Wanted: the top of a flameproof motor pod on a drone, through which the propeller shaft passes. The datum is the cup's rim.

- Cup: bore 102, outside 120, sixteen M3 threads on a 113 circle, O-ring 105 x 1.5 in the rim. The joint needs at least 12.5 mm of cylindrical flame path.
- Shaft 11.97 in diameter. It needs at least 16 mm of flame path and must never rub.
- A 6800 bearing, 10 x 19 x 5, sits on the shaft from 13.5 to 18.5 above the datum, with a 1.5 mm wave spring under it.
- The motor's bell, 88 across, turns 1 mm below the datum. Its middle is dished 28 wide; a circlip there reaches up to 5.5 below.
- A turning rain cap of 31 bore hangs down to 14 above.
- Explosion 8 bar, proof 12.
- It must come off without prying.
- 720 a year.

The hard part is a long shaft passage in a low pod. The cover's central boss therefore dips 5 mm below the rim, into the bell's dish, and rises as a neck to 18.5 mm. That gives 16.7 mm of 12.2 mm bore under the bearing's spring. The bearing sits in the same neck and keeps the shaft centred in its 0.23 mm of play.

It is turned from 7075. Spigot and shaft passage are cut in one chucking, so that they run true to each other. The spigot has 12.9 mm of plain cylinder and 0.08 mm of diametral play.

Hollowing the underside leaves a 2.5 mm skin. As a clamped plate it sees about 0.75 x 0.8 x 49² / 2.5² = 230 MPa, and 346 at proof. The bell keeps 2.5 mm of room below it.

Two M3 threads on the screw circle take cover screws as jacks.

The part in CadQuery (millimetres):

```python
"""Pod cover."""

import cadquery as cq

LEAD_IN = 0.5
FINE_LEAD_IN = 0.3
CLEAR = {3: 3.4, 4: 4.5, 5: 5.5, 6: 6.6}
POD_R = 60
CUP_H = 64
COVER_T = 4
CUP_BORE_R = 51
COVER_SCREWS = 16
COVER_SCREW_R = 56.5
COVER_SCREW_START = 11.25
NECK_R, NECK_TOP = 15, 82.5
COVER_SKIN, COVER_SPIGOT_H, COVER_SPIGOT_WALL, COVER_GAP = 2.5, 13.5, 2, 0.04  # a flame path of 12.9
FLAME_D, FLAME_BOSS_Z, FLAME_BOSS_R = 12.2, 59, 11  # round the shaft: a flame path of 16.7, up to the neck bearing's spring
STEADY_D = 19
STEADY_W = 5
STEADY_Z = NECK_TOP - STEADY_W
WAVE_H = 1.5


def rim(r, z):
    """Picks the circular edge of radius r at height z."""
    return lambda e: e.geomType() == "CIRCLE" and abs(e.radius() - r) < 1e-4 and abs(e.Center().z - z) < 1e-4


def spigot(bore_r, z, way, gap, length, lead_in):
    """A plain flame path from its root at z to its tip."""
    r = bore_r - gap
    return [(r, z), (r, z + way * (length - lead_in)), (r - lead_in, z + way * length)]


COVER_NECK_H, COVER_BOSS_Z, COVER_ROOM_R = NECK_TOP - CUP_H, FLAME_BOSS_Z - CUP_H, CUP_BORE_R - COVER_SPIGOT_WALL
STEADY_SEAT_R, SPRING_SEAT_Z = STEADY_D / 2 + 0.01, STEADY_Z - WAVE_H - CUP_H
COVER_SEAT = [(FLAME_D / 2, SPRING_SEAT_Z), (STEADY_SEAT_R, SPRING_SEAT_Z), (STEADY_SEAT_R, COVER_NECK_H - LEAD_IN), (STEADY_SEAT_R + LEAD_IN, COVER_NECK_H)]
# a third number rounds that corner
COVER_TOP = [(NECK_R, COVER_NECK_H, 1.5), (NECK_R, COVER_T, 3), (POD_R, COVER_T, 0.5), (POD_R, 0.3), (POD_R - 0.3, 0)]
COVER_SPIGOT = spigot(CUP_BORE_R, 0, -1, COVER_GAP, COVER_SPIGOT_H, FINE_LEAD_IN)
COVER_INSIDE = [(COVER_ROOM_R, -COVER_SPIGOT_H), (COVER_ROOM_R, COVER_T - COVER_SKIN), (FLAME_BOSS_R, COVER_T - COVER_SKIN), (FLAME_BOSS_R, COVER_BOSS_Z),
                (FLAME_D / 2 + FINE_LEAD_IN, COVER_BOSS_Z), (FLAME_D / 2, COVER_BOSS_Z + FINE_LEAD_IN)]


def make_pod_cover():
    outline = [p[:2] for p in COVER_SEAT + COVER_TOP + COVER_SPIGOT + COVER_INSIDE]
    cover = cq.Workplane("XZ").polyline(outline).close().revolve(360, (0, 0, 0), (0, 1, 0))
    for r, z, *radius in COVER_TOP:
        if radius:
            cover = cover.edges().filter(rim(r, z)).fillet(radius[0])

    screw_holes = (
        cq.Workplane("XY")
        .polarArray(COVER_SCREW_R, COVER_SCREW_START, 360, COVER_SCREWS)
        .circle(CLEAR[3] / 2)
        .extrude(COVER_T)
    )
    # two of the cover's screws, moved here, lift it off the plain rim
    jack_holes = (
        cq.Workplane("XY")
        .pushPoints([(COVER_SCREW_R, 0), (-COVER_SCREW_R, 0)])
        .circle(3 / 2)
        .extrude(COVER_T)
    )
    return cover.cut(screw_holes).cut(jack_holes)


result = make_pod_cover()
```
